This is the moving seal of a 3 in deluge valve. It separates a control chamber from the waterway, and turns inside out when the chamber is emptied.

Take the body's flange face as z = 0, with plus toward the cover. The body has a dish 136 mm across and 18 mm deep, with 45 degree flanks, a 10 mm floor radius and a 6 mm rim radius. A weir in its floor is the seat. On each side of the weir a window opens to the waterway, with an 8 mm rib across it, flush with the floor. The flange is 208 mm square over rounded bolt corners, its sides bulge to 115 mm radius, and four M16 bolts stand at ±84, ±84. The cover clamps the rim to 3.5 mm. Its bore is 140 mm, with a 5 mm round at the edge that the open seal bends over. Its four stops are 16 mm across and stand at ±20, ±20.

Two inserts come from others: a steel disc, 84 × 6 mm, whose middle must stay bare toward the cover for its stops, and a 1 mm woven nylon ply that carries the load.

Water is at 4 °C or more and 1.4 to 17.2 bar. Yearly need: 1,200.

The seal must close at 1.4 bar as well as at 17.2, so it is moulded in the closed shape. It lies in the dish without being stretched, and needs no pressure to form it to the weir.

EPDM suits the water and is compression moulded over both inserts. The wall is 4 mm throughout, with the ply in its middle, so 1.5 mm of rubber covers each side. Corners follow the dish's radii, which also spares the ply a sharp fold.

The rim covers the whole flange, with 17.5 mm holes for the bolts. Clamped from 4 to 3.5 mm it is squeezed by 12.5%, and makes the cover's gasket as well.

The steel disc lies on the 4 mm floor. A collar round it ends in a 2 mm lip that reaches 3.7 mm over its edge. The lip keeps the disc in place and leaves 76.6 mm of steel bare for the stops, which reach over 72.6 mm.

CAD program (CadQuery, mm):

```python
"""Diaphragm. The valve's one moving part: it lies in the dish and seals on the weir, or turns inside out into the cover."""

import math
import cadquery as cq

FLANGE_R = 115
FLANGE_HALF = 104
BOLT_AT = 84
DISH_D, DISH_DEEP, DISH_CORNER, DISH_RIM = 136, 18, 10, 6  # the seat is a dish with a flank of 45 degrees
DIAPHRAGM_T = 4
PLY_W = 194
PLY_T = 1
PLATE_D = 84
PLATE_T = 6
PLATE_LIP = 2
BOLT_HOLE = 17.5
BOLTS = [(i * BOLT_AT, j * BOLT_AT) for i in (-1, 1) for j in (-1, 1)]


def rod(d, low, high, taper=0):
    """A round bar along Z."""
    return cq.Workplane("XY").workplane(offset=low).circle(d / 2).extrude(high - low, taper=taper)


def make_flange():
    side, middle = FLANGE_HALF, FLANGE_HALF + 3
    return (
        cq.Workplane("XY")
        .polyline([(middle, 0), (side, side), (0, middle), (-side, side), (-middle, 0), (-side, -side), (0, -middle), (side, -side)])
        .close()
        .extrude(DIAPHRAGM_T)
        .edges("|Z")
        .filter(lambda e: abs(e.Center().x) > 1 and abs(e.Center().y) > 1)
        .fillet(FLANGE_HALF - BOLT_AT)
        .union(rod(2 * FLANGE_R, 0, DIAPHRAGM_T))
    )


def dish(h=0):
    """What lies within the seat's dish, or within a face h above it."""
    rim = DISH_D / 2 - h * math.tan(math.pi / 8)
    edge = rim + DISH_RIM
    foot, bottom = rim - DISH_DEEP, h - DISH_DEEP
    # from each corner to the ends of its round
    a = (DISH_CORNER - h) * math.tan(math.pi / 8)
    b = (DISH_RIM + h) * math.tan(math.pi / 8)
    slope = math.sqrt(0.5)
    return (
        cq.Workplane("XZ")
        .moveTo(0, bottom)
        .lineTo(foot - a, bottom)
        .tangentArcPoint((foot + a * slope, bottom + a * slope), relative=False)
        .lineTo(rim - b * slope, h - b * slope)
        .tangentArcPoint((rim + b, h), relative=False)
        .lineTo(edge, h)
        .lineTo(edge, h + 0.5)
        .lineTo(0, h + 0.5)
        .close()
        .revolve(360, (0, 0, 0), (0, 1, 0))
    )


def make_diaphragm_ply():
    """Woven nylon, moulded in: it carries the pressure"""
    low = (DIAPHRAGM_T - PLY_T) / 2
    return (
        cq.Workplane("XY")
        .workplane(offset=low)
        .rect(PLY_W, PLY_W)
        .extrude(PLY_T)
        .union(dish(low))
        .cut(dish(low + PLY_T))
    )


def make_diaphragm_plate():
    """Moulded in: it keeps the middle flat on the weir and its ribs"""
    return rod(PLATE_D, 0, PLATE_T)


floor = DIAPHRAGM_T - DISH_DEEP
bolt_holes = cq.Workplane("XY").pushPoints(BOLTS).circle(BOLT_HOLE / 2).extrude(DIAPHRAGM_T)

result = (
    make_flange()
    .union(dish())
    .cut(dish(DIAPHRAGM_T))
    .union(rod(PLATE_D + 2 * PLATE_LIP + 1, floor, floor + PLATE_T + PLATE_LIP, taper=3))
    .cut(rod(PLATE_D - 4 * PLATE_LIP, floor, 0, taper=-3))
    .cut(make_diaphragm_plate().translate((0, 0, floor)))
    .cut(make_diaphragm_ply())
    .cut(bolt_holes)
)
```
